A light floor robot rests its nose on one swivelling roller, and I need the part that carries it. Take the swivel axis and the floor as datum.

The chassis has a round socket, 26.8 across at its roof, 18 above the floor, and open at the belly, 7 above the floor. From the roof a hole goes on up to height 28; it is 6.26 across at the bottom, behind a 0.5 chamfer, and 6.05 at the top. Above that you have free room to height 35.

The roller is 13 across and 11.4 over its hub, and turns on a 2 mm steel pin, 18 long, knurled at one end. It must stand on the floor and swing behind the swivel by itself whichever way the robot turns. The load is only about 2 N, so there's little to swing it with. The robot also drives nose-first at a square 5 mm strip and has to get up it. Expect grit and hair. 30,000 a year.

With 2 N of load, friction decides whether this swivels. I set the roller 4 behind the axis, about the most that suits the socket. The thrust ring round the stem touches the roof from 7.3 to 10 across, so its mean radius is 4.3, a little more than the trail. The floor's grip therefore wins only if the ring is slipperier than the floor: acetal, running in silicone grease.

The stem tapers from 6.0 to 5.8 with its hole and ends 0.2 above it, where a flanged screw holds the fork with a little play.

A 5 mm edge meets the roller 1.5 below its centre and 6.3 ahead, so the roller alone would need a push of 4.2 times its load. The cheeks therefore run forward as ramps of 23°. They lift the nose the first 0.8, after which the roller needs 2.6 times.

The cheeks stand 12 apart at the pin. The fork is moulded, with two slides that core the 2.02 pin holes.

The part in build123d (millimetres):

```python
"""Caster fork."""

from functools import cache
from math import radians, tan
from build123d import *

SIDES = (1, -1)  # left, right
DRAFT = 1
RIB_DRAFT = 0.6
CORNER = 1
PILOT = {2.2: 1.75, 2.6: 2.1, 2.9: 2.3}  # cored holes for thread-forming screws
BELLY_Z = 7
CASTER_D = 26
CASTER_TRAIL = 4
ROLLER_D = 13
ROLLER_W = 11
SOCKET_Z, STEM_D, STEM_Z, PIN_SEAT_D, RUNNER_Z = 18, 6, 28, 2.02, 2.7


def lean(height, angle=DRAFT):
    return height * tan(radians(angle))


def outline(points, r=0):
    """A polygon, its corners rounded by r or by a point's third number."""
    with BuildSketch() as s:
        with BuildLine():
            Polyline(*[p[:2] for p in points], close=True)
        make_face()
        for p in points:
            if radius := p[2] if len(p) > 2 else r:
                fillet(s.vertices().sort_by_distance((*p[:2], 0))[0], radius)
    return s.sketch


def panel(w, h, spots=((0, 0),), r=0):
    with BuildSketch() as s:
        with Locations(*spots):
            RectangleRounded(w, h, r) if r else Rectangle(w, h)
    return s.sketch


def span(x0, x1, y0, y1, r=0):
    return panel(abs(x1 - x0), abs(y1 - y0), [((x0 + x1) / 2, (y0 + y1) / 2)], r)


def discs(d, spots=((0, 0),)):
    with BuildSketch() as s:
        with Locations(*spots):
            Circle(d / 2)
    return s.sketch


def straight(sketch, z0, z1, mode=Mode.ADD, on=Plane.XY):
    extrude(on.location * Pos(Z=z0) * sketch, z1 - z0, dir=on.z_dir, mode=mode)


def taper(sketch, wide, narrow, angle=DRAFT):
    """The sketch at height wide, drawn in by the draft toward height narrow."""
    faces = [f if f.normal_at().Z > 0 else -f for f in sketch.faces()]
    solids = [Solid.extrude_taper(f, (0, 0, abs(narrow - wide)), angle) for f in faces]
    return [Pos(Z=wide) * (s if s.center().Z * (narrow - wide) > 0 else s.mirror(Plane.XY)) for s in solids]


def drafted(sketch, wide, narrow, angle=DRAFT, mode=Mode.ADD, on=Plane.XY):
    add([on.location * s for s in taper(sketch, wide, narrow, angle)], mode=mode)


def pins(spots, d, mouth, floor, lead_in=0.3, draft=0):
    """A drafted pin has its size 3 mm below the mouth."""
    way, r = (1 if floor > mouth else -1), d / 2 + lean(3, draft)
    pin = spun([(0, mouth), (r + lead_in, mouth), (r, mouth + way * lead_in), (r - lean(abs(floor - mouth), draft), floor), (0, floor)])
    return [Pos(*spot) * pin for spot in spots]


def holes(spots, d, mouth, floor, lead_in=0.3, draft=0):
    """Cored holes with a lead-in at the mouth."""
    add(pins(spots, d, mouth, floor, lead_in, draft), mode=Mode.SUBTRACT)


def pilots(spots, screw, mouth, floor):
    holes(spots, PILOT[screw], mouth, floor, draft=RIB_DRAFT)


def round_roots(part, z, way, r=CORNER):
    """Fillets where walls stand on the level z (way 1) or hang from it (way -1)."""
    walls = [face for face in part.faces() if way * (face.center().Z - z) > 0.05]
    fillet([edge for wall in walls for edge in wall.edges().filter_by_position(Axis.Z, z - 0.01, z + 0.01)], r)


def spun(profile):
    """A profile of (r, z) points, or a sketch of one, turned about Z."""
    sketch = outline(profile) if isinstance(profile, list) else profile
    return Solid.revolve(Plane.XZ.location * sketch.face(), 360, Axis.Z)


def turned(profile, mode=Mode.ADD, at=(0, 0)):
    add(Pos(*at) * spun(profile), mode=mode)


@cache
def make_caster_fork():
    r, roof, cheek = CASTER_D / 2, SOCKET_Z - 0.5, ROLLER_W / 2 + 0.4
    with BuildPart() as p:
        # The stem and the thrust ring at its foot run in silicone grease
        turned([(0, roof - 2), (r - 1.9, roof - 2), (r - 1.7, BELLY_Z + 1), (r, BELLY_Z + 1), (r - 0.2, roof), (5, roof), (5, SOCKET_Z),
                (STEM_D / 2, SOCKET_Z), (STEM_D / 2 - 0.11, STEM_Z - 0.1), (STEM_D / 2 - 0.4, STEM_Z + 0.2), (0, STEM_Z + 0.2)])
        # The cheeks run forward as two ramps, which lift the nose onto a square step
        for s in SIDES:
            drafted(span(s * cheek, s * (cheek + 2.6), -r, CASTER_TRAIL + 3.2) & discs(CASTER_D - 1.6), roof - 1, RUNNER_Z, RIB_DRAFT)
            drafted(span(s * cheek, s * (cheek + 2.6), -r, r) & discs(CASTER_D - 1.6), roof - 1, BELLY_Z + 1, RIB_DRAFT)
        straight(outline([(2 - r, BELLY_Z + 1), (CASTER_TRAIL - 2.5, RUNNER_Z), (CASTER_TRAIL - 2.5, 0), (2 - r, 0)]), -r, r, Mode.SUBTRACT, Plane.YZ)
        drafted(span(-cheek - 1, cheek + 1, -5.8, -3.8), roof - 1, BELLY_Z + 1, RIB_DRAFT)
        round_roots(p, roof - 2, -1)
        straight(discs(PIN_SEAT_D, [(CASTER_TRAIL, ROLLER_D / 2)]), -cheek - 3, cheek + 3, Mode.SUBTRACT, Plane.YZ)
        pilots([(0, 0)], 2.6, STEM_Z + 0.2, roof)
    return p.part


result = make_caster_fork()
```
